The main supply cable enters a power cabinet from above, and its heavy cores spread out before they go down through the cabinet's roof. This part encloses that space at the front and sides.

Datum: the line where the cabinet's flat roof meets a taller enclosure's upright wall; y runs along that line from the hood's end.
- The roof opening lies 12 to 195 from the wall and from y 60 to 370. All of it must be covered.
- A separate cover plate closes the top. Its underside is 176 above the roof, and it covers 215 out from the wall and y 0 to 410.
- The back is closed by the wall and the cover plate.
- No load but the cover plate; the fab's tray carries the cable.
- Indoors, live cores inside: no way in for a finger.
- Needed: 60 a year.

Only three sides are missing, so one strip of sheet bent twice into a U does the job. The front and both sides come from a single blank, and no corner needs a weld.

The outside follows the cover plate: 410 wide, 215 deep and 176 high. Inside, that leaves 18 between the front wall and the roof opening, and 38 or more at each end, so the cores don't rub on the sheet.

Steel DC01, 2 thick, carries the cover plate easily and welds to roof and plate along its edges. The inner bend radius equals the thickness. The front has one round-ended slot, 100 × 10, which is too narrow for the standard 12 mm test finger. The hood is powder-coated after welding.

The part in OpenSCAD (millimetres):

```openscad
// Cable hood.

$fn = 96;
eps = 0.01;

SHEET = 2;
BEND = SHEET;  // inside radius of the bends

REAR_WALL = 1240;
CABINET_TOP = 2432;
HOOD_X = 1025;
HOOD_W = 410;
HOOD_TOP = 2610;
HOOD_SLOT = [100, 10];
HOOD_SLOT_AT = [-260, 125];

hood_depth = REAR_WALL - HOOD_X;
hood_height = HOOD_TOP - CABINET_TOP - SHEET;
punch_depth = 4;

// A filled section with its two round corners about the bend centres, ending at x = end.
module bend_section(r, end = 0) {
    inset = SHEET + BEND;
    hull() {
        for (y = [inset, HOOD_W - inset])
            translate([inset - hood_depth, y])
                circle(r);
        translate([end - 1, inset - r])
            square([1, HOOD_W - 2 * (inset - r)]);
    }
}

// A slot with round ends, centred on the origin.
module slot(size) {
    hull()
        for (side = [-1, 1])
            translate([side * (size[0] - size[1]) / 2, 0])
                circle(d = size[1]);
}

difference() {
    linear_extrude(hood_height)
        difference() {
            bend_section(BEND + SHEET);
            bend_section(BEND, end = eps);
        }

    // Slot in the front, placed as seen from outside; no cable passes through it
    translate([-hood_depth, 0, 0])
        rotate([90, 0, -90])
            translate([HOOD_SLOT_AT[0], HOOD_SLOT_AT[1], -punch_depth])
                linear_extrude(punch_depth + eps)
                    slot(HOOD_SLOT);
}
```
